A tracked robot's wheels run between two plates. This is the outer one, which holds the far ends of all axles. From midway between the end-wheel axes, x toward the drive wheel, y up, in mm, it meets:

- a bearing housing on its inner face at (102.5, 0): spigot 20.97 x 3, three M3 on a 14.5 radius at 180 and ±60 degrees;
- a tension block on its inner face at (-102.5, 0): four M3 at ±9.5, ±8.5 from that axis;
- the idler axle's end behind it, clamped by an M4 screw from outside, anywhere within 4 either way in x;
- the block's jack screw, whose socket head ends 27 from the idler axis toward the drive, 4 behind the inner face; a hex driver must reach it;
- posts at (±41, -5), (9, 29) and road axles at (±21, -30.4): pins 7.98 x 2.7, with M4 threads. The posts' 12 mm shoulders bear on the inner face, and so do the loose 12 mm spacers on the road axles, which have no shoulder there.

The track's inner radius is 48.4 round both end axes. The side carries 123 N. Needed: 600 a year, for dry rooms.

Five pins and a bearing spigot must line up with the plate opposite, so position matters more than strength. The blank is laser-cut from 3 mm aluminium 6061-T6. Bore, pin holes and screw holes are then milled in one set-up, and the plate is anodised blue.

Three millimetres is the full length of the housing's spigot and 0.3 mm more than the pins. The M4 screws and their washers therefore pull the plate against the posts' shoulders and the road axles' spacers, not against the pin ends.

The ends have a 45 mm radius, 3.4 mm inside the track with the idler at mid-travel, and the lower edge is straight at y = -39. At mid-travel the track is taut: its pitch length of 720 mm is twice the 205 mm between the end axes plus 310 mm round the wheels. With the idler 4 mm toward the drive wheel, as for fitting the track, the plate's end stands 0.6 mm beyond the idler's rim, but the track then has 8 mm of slack and lies loosely over it.

At the idler a slot 4.5 mm wide, with 8 mm between its end centres, lets the M4 clamp screw follow the axle through its travel. A 30 x 16 mm window beside it starts 19 mm from the idler axis, so a ball-end driver reaches the jack screw at a slant. Pin holes and bearing bore are chamfered 0.3 mm on the inner face to lead the parts in.

CAD program (CadQuery, mm):

```python
"""Outer plate."""

import math
import cadquery as cq

PITCH = 10
TRACK_TEETH = 72
WHEEL_TEETH = 31
WHEELBASE = (TRACK_TEETH - WHEEL_TEETH) * PITCH / 2
WHEEL_R = 48.4
TRACK_R = 53.5
ROAD_Y = 21
ROAD_DROP = 1
ROAD_D = 38
ROAD_BELOW = WHEEL_R + ROAD_DROP - ROAD_D / 2
ROAD_AT = [(s * ROAD_Y, -ROAD_BELOW) for s in (1, -1)]
AXLE_Y, AXLE_Z = WHEELBASE / 2, TRACK_R + ROAD_DROP
SMALL_EDGE = 0.3
SHEET = 2.5
HULL_Z = 13
FLOOR_UNDER = HULL_Z + SHEET
M3_CLEAR = 3.4
M4_CLEAR = 4.5
PLATE_R = 45
PLATE_BELOW, PLATE_CORNER = AXLE_Z - FLOOR_UNDER, 10  # the plates end level with the floor, 9.4 to 10.4 above the lower run
OUTER_T = 3
JACK_WINDOW, JACK_WINDOW_R, JACK_WINDOW_AT = (30, 16), 3, (34 - AXLE_Y, 0)  # a ball-end driver reaches the outer jack screw
POSTS = [(41, -5), (-41, -5), (9, 29)]
TIE_HOLES = [*POSTS, *ROAD_AT]
PIN_HOLE = 8
TAKE_UP = 4  # travel of an idler axle each way
BLOCK_SCREWS = [(u * 9.5, v * 8.5) for u in (1, -1) for v in (1, -1)]
SPIGOT_D = 21
HOUSING_SCREWS = [(14.5 * math.cos(math.radians(a)), 14.5 * math.sin(math.radians(a))) for a in (180, 60, -60)]

DRIVE_HOLES = [(AXLE_Y + x, y) for x, y in HOUSING_SCREWS]
BLOCK_HOLES = [(x - AXLE_Y, y) for x, y in BLOCK_SCREWS]
OUTER_SLOT = (2 * TAKE_UP, M4_CLEAR)


def frame_plate(t, slot):
    below = (
        cq.Workplane("XY")
        .box(WHEELBASE + 2 * PLATE_R, PLATE_R, t, centered=(True, False, False))
        .translate((0, -PLATE_BELOW - PLATE_R, 0))
    )
    return (
        cq.Workplane("XY")
        .slot2D(WHEELBASE + 2 * PLATE_R, 2 * PLATE_R)
        .extrude(t)
        .cut(below)
        .edges("|Z")
        .edges("<Y")
        .fillet(PLATE_CORNER)
        .faces(">Z")
        .workplane(origin=(0, 0, 0))
        .pushPoints([(-AXLE_Y, 0)])
        .slot2D(slot[0] + slot[1], slot[1])
        .cutThruAll()
        .pushPoints([(AXLE_Y, 0)])
        .hole(SPIGOT_D)
        .pushPoints([*DRIVE_HOLES, *BLOCK_HOLES])
        .hole(M3_CLEAR)
    )


window = (
    cq.Workplane("XY")
    .center(*JACK_WINDOW_AT)
    .rect(*JACK_WINDOW)
    .extrude(OUTER_T)
    .edges("|Z")
    .fillet(JACK_WINDOW_R)
)

plate = (
    frame_plate(OUTER_T, OUTER_SLOT)
    .cut(window)
    .faces(">Z")
    .workplane(origin=(0, 0, 0))
    .pushPoints(TIE_HOLES)
    .hole(PIN_HOLE)
)

result = (
    plate.faces("<Z")
    .edges("%CIRCLE")
    .filter(lambda e: any(abs(2 * e.radius() - d) < 1e-3 for d in (PIN_HOLE, SPIGOT_D)))
    .chamfer(SMALL_EDGE)
)
```
